Three obstacle sensors look ahead of a drone from the front of its battery box. This piece carries them. Origin: the middle of the box's front, which is 154 wide; flight is toward −y, z up; mm.

- Each sensor is 29 × 29 and 16 deep, weighs 12 g and is glued in. Its lead leaves from the middle of its back.
- Front faces are centred at (0, −46), looking straight ahead, and (±49, −33), turned 45° outward.
- The leads go up to the hub together near x 0, just ahead of the box.
- Four M3 × 8 screws at (±72.5, ±33.5) also hold the box's 1.5 mm front wall to 6 mm posts.
- Light, for outdoor use.
- 100 a year, no mould.

Angled pockets in a hollow body would need a costly mould with slides, and 100 a year don't pay for one. Printed in PA12 powder, the shape comes in one piece.

It is a shell with 1.6 mm walls, 48 mm high and open at the back, where the box's front closes all but about 7 mm at each end. Its plan follows the sensors: a flat nose at y −46 and two faces at 45°. The middle rises 3 mm higher.

Each pocket is 29.4 mm square and 16 mm deep, so a sensor sits flush with 0.2 mm all round for glue. A 12 mm square opening in the pocket's floor passes the lead, and a 10 mm hole in the roof at (0, −8) lets all three out.

Four ears, 2 mm thick, reach above and below the shell to the screws. With the 1.5 mm wall behind them, an 8 mm screw still has 4.5 mm in the post.

The model, in CadQuery:

```python
"""Sensor bar. Its back lies on the box's front, whose four screws hold it."""

import cadquery as cq

PANEL_T = 1.5
M3_CLEAR = 3.4
BOX_W = 154
POST_W = 6
POST_X = BOX_W / 2 - PANEL_T - POST_W / 2
END_SCREW_Z = 33.5
SENSOR_FACES, SENSOR_W, SENSOR_DEEP = [(0, -46, 0), (49, -33, 45), (-49, -33, -45)], 29, 16


def mirrored(points):
    """An outline from its half on the +x side."""
    return points + [(-x, y) for x, y in reversed(points)]


def sensor_bar_plan(inset=0):
    return mirrored([(86 - inset, 0), (86 - inset, inset - 16), (62 - inset / 2, inset - 20), (36 - inset / 2, inset - 46)])


half, wall = 24, 1.6
top = cq.Workplane("XY", origin=(0, -30, half)).box(68, 32, 3, centered=(True, True, False))
top_room = cq.Workplane("XY", origin=(0, -30, 0)).box(
    68 - 2 * wall, 32 - 2 * wall, half + 3 - wall, centered=(True, True, False)
)
bar = (
    cq.Workplane("XY")
    .polyline(sensor_bar_plan())
    .close()
    .extrude(half, both=True)
    .union(top)
    .cut(cq.Workplane("XY").polyline(sensor_bar_plan(wall)).close().extrude(half - wall, both=True))
    .cut(top_room)
)

for x, y, a in SENSOR_FACES:
    place = cq.Workplane("XY").transformed(offset=(x, y, 0), rotate=(0, 0, a))
    holder = place.box(
        SENSOR_W + 3.6, SENSOR_DEEP + wall, SENSOR_W + 3.6, centered=(True, False, True), combine=False
    )
    pocket = place.box(SENSOR_W + 0.4, 2 * SENSOR_DEEP, SENSOR_W + 0.4, combine=False)
    window = place.box(12, 2 * (SENSOR_DEEP + wall), 12, combine=False)
    bar = bar.union(holder).cut(pocket).cut(window)

tabs = (
    cq.Workplane("XZ")
    .rarray(2 * POST_X, END_SCREW_Z + half - wall, 2, 2)
    .rect(9, END_SCREW_Z - (half - wall))
    .extrude(2)
)
back = cq.Workplane("XZ").rarray(2 * POST_X, 2 * END_SCREW_Z, 2, 2)
result = (
    bar.union(tabs)
    .union(back.circle(9 / 2).extrude(2))
    .cut(back.circle(M3_CLEAR / 2).extrude(2))
    .cut(cq.Workplane("XY").center(0, -8).circle(10 / 2).extrude(half))
)
```
